Inside an air shower's door leaf, along the hinge edge, we need a member that ties the hinges to both skins. It is bonded in, and nobody sees it.

Measure y from the leaf's middle and depth from its outer face. The skins' inner faces are at depths 1 and 39. The edge sheet that the member lies against has an inside bend radius of 3 at the front. The leaf's top and bottom sheets are 1,928 apart inside, and the foam core begins 20.2 behind the edge sheet.

Three hinges sit at y = −742, 573 and 773. Each has M5 screws at ±38, depth 22, and at ±13, depth 12. They end in tapped plates 110 x 30 x 5, centred at depth 20, which must lie flat on the member's inner side.

A 300 N shove on the open door puts an estimated 980 N on the top hinge, still to be tested. Yearly need: 600.

A channel suits this place: its web backs the edge sheet, and its legs give each skin a bonding face. I fold it from 1.0 stainless 304 after laser-cutting the twelve holes of 5.5.

The web is 38 wide and fills the space between the skins. With inside radii of 3, a flat of 38 − 2 x 4 = 30 remains, exactly what the tapped plates need. The outer corners have a radius of 4 and so clear the bend of the edge sheet.

The legs are 20 long and end 0.2 before the core. About 16 of each is flat. Over the length of one hinge plate alone, the bond carries 980/(2 x 16 x 110) = 0.28 MPa, and the rest of the stile helps.

The length is 1,926, which leaves 1 at each end, so the stile never catches on the top and bottom sheets when the leaf is pressed.

The model, in FreeCAD:

```python
"""Hinge stile.

x runs from depth 20 toward the leaf's outer face, y up from the leaf's middle, z inward from the edge sheet.
HINGE_YS are heights above the ground.
"""

import math

import FreeCAD as App
import Part
from FreeCAD import Vector

FLOOR = 27
T = 1
LONG_BEND, LONG_R = 1200, 3  # bends longer than 1200 have an inside radius of 3
CLEAR = {3: 3.4, 4: 4.5, 5: 5.5, 6: 6.6, 8: 9, 10: 11}
LEAF_H = 1930
LEAF_GAP = 5
LEAF_T = 40
SKIN = 1
STILE = 20
LEAF_Y = FLOOR + LEAF_GAP + LEAF_H / 2
HINGE_YS = (255, 1570, 1770)
KNUCKLE = 14
HINGE_Z = KNUCKLE / 2
HINGE_HOLES = [(-38, -29), (-13, -19), (13, -19), (38, -29)]  # along and behind the pin
HINGE_SCREWS = [(y + a, HINGE_Z + b) for y in HINGE_YS for a, b in HINGE_HOLES]


def channel(length, w, h, t):
    """A channel along y with its web on z = 0 and its legs up."""
    r = LONG_R if length > LONG_BEND else t
    cx, cz = w / 2 - t - r, t + r  # centre of the right bend

    def point(x, z):
        return Vector(x, -length / 2, z)

    def line(a, b):
        return Part.LineSegment(point(*a), point(*b)).toShape()

    def bend(side, radius):
        d = radius * math.sqrt(0.5)
        return Part.Arc(
            point(side * (cx + radius), cz),
            point(side * (cx + d), cz - d),
            point(side * cx, cz - radius),
        ).toShape()

    section = Part.Wire([
        line((-w / 2, h), (-w / 2, cz)),
        bend(-1, r + t),
        line((-cx, 0), (cx, 0)),
        bend(1, r + t),
        line((w / 2, cz), (w / 2, h)),
        line((w / 2, h), (w / 2 - t, h)),
        line((w / 2 - t, h), (w / 2 - t, cz)),
        bend(1, r),
        line((cx, t), (-cx, t)),
        bend(-1, r),
        line((-w / 2 + t, cz), (-w / 2 + t, h)),
        line((-w / 2 + t, h), (-w / 2, h)),
    ])
    return Part.Face(section).extrude(Vector(0, length, 0))


def pierce(sheet, points, d, reach=5):
    """Round holes through the sheet that lies at z = 0."""
    return sheet.cut([Part.makeCylinder(d / 2, 2 * reach, Vector(x, y, -reach)) for x, y in points])


def make_strike_stile():
    return channel(LEAF_H - 4 * SKIN, LEAF_T - 2 * SKIN, STILE, T)


stile = pierce(make_strike_stile(), [(z + LEAF_T / 2, y - LEAF_Y) for y, z in HINGE_SCREWS], CLEAR[5])

result = stile
Part.show(result)
```
